Design the push-button cap for an intercom's front panel, 100,000 a year in equal numbers of two colours. Depths count from the panel's face: the cap slides in a 15.4 mm hole whose guide, 18 mm across outside, ends 6.2 mm down; below it a tactile switch has a 3.5 mm plunger with its top 7.75 mm down, 0.25 mm of travel and 1.6 N of force, and a return spring of 4.3 mm bore stands round that plunger on a seat 9.25 mm down. A press should take no more than 3 N, the switch must never be held closed by tolerances, and a palm leaning on the panel should not load it.

The palm sets the height. The cap rests with its stem 0.35 mm clear of the plunger, and the switch travels 0.25 mm, so I let the top stand 0.6 mm proud. At the end of the stroke it is flush and the panel takes most of the hand's push. The 0.35 mm also keeps tolerances from closing the switch.

It is an ABS moulding, 15 mm across and 8 mm high. An 18 mm flange, 1.2 mm thick, stops against the guide, so the spring can't push the cap out. The inside is hollow under a 2 mm top, which keeps the face from sinking.

The stem is a cross of 1.1 mm ribs, 3.5 mm wide. Thin ribs leave no sink mark, and the cross measures 3.7 mm over its corners, so the spring fits round it and bears on the cap's underside. Parted and gated at the flange, the cap needs no slides, and one mould runs both colours.

The part in CadQuery (millimetres):

```python
"""Push-button cap, the same for both colours.

Z counts up from the flange's underside, which rests 7.4 mm below the panel's face.
"""

from math import radians, tan
import cadquery as cq

ROOT_R = 0.6
DRAFT = 1.5
RIB_DRAFT = 0.6
BUTTON_D = 15
CAP_H = 8
CAP_TOP = 2
CAP_EDGE = 0.8
FLANGE_D = 18
FLANGE_T = 1.2
TACT_PLUNGER = 3.5


def post(d, z0, z1, angle=RIB_DRAFT):
    """A circle at z0 that narrows by its draft toward z1."""
    top_r = d / 2 - abs(z1 - z0) * tan(radians(angle))
    return (
        cq.Workplane("XZ")
        .polyline([(0, z0), (d / 2, z0), (top_r, z1), (0, z1)])
        .close()
        .revolve(360, (0, 0, 0), (0, 1, 0))
    )


cap = post(BUTTON_D, 0, CAP_H).faces(">Z").edges().fillet(CAP_EDGE)
hollow = post(BUTTON_D - 3, 0, CAP_H - CAP_TOP, DRAFT).faces(">Z").edges().fillet(ROOT_R)
rib = (
    cq.Workplane("YX", origin=(0, 0, CAP_H - CAP_TOP))
    .rect(TACT_PLUNGER, 1.1)
    .extrude(CAP_H - CAP_TOP, taper=RIB_DRAFT)
)

# flange, hollow and cross-shaped stem
result = (
    cap.union(post(FLANGE_D, 0, FLANGE_T))
    .cut(hollow)
    .union(rib)
    .union(rib.rotate((0, 0, 0), (0, 0, 1), 90))
)
```
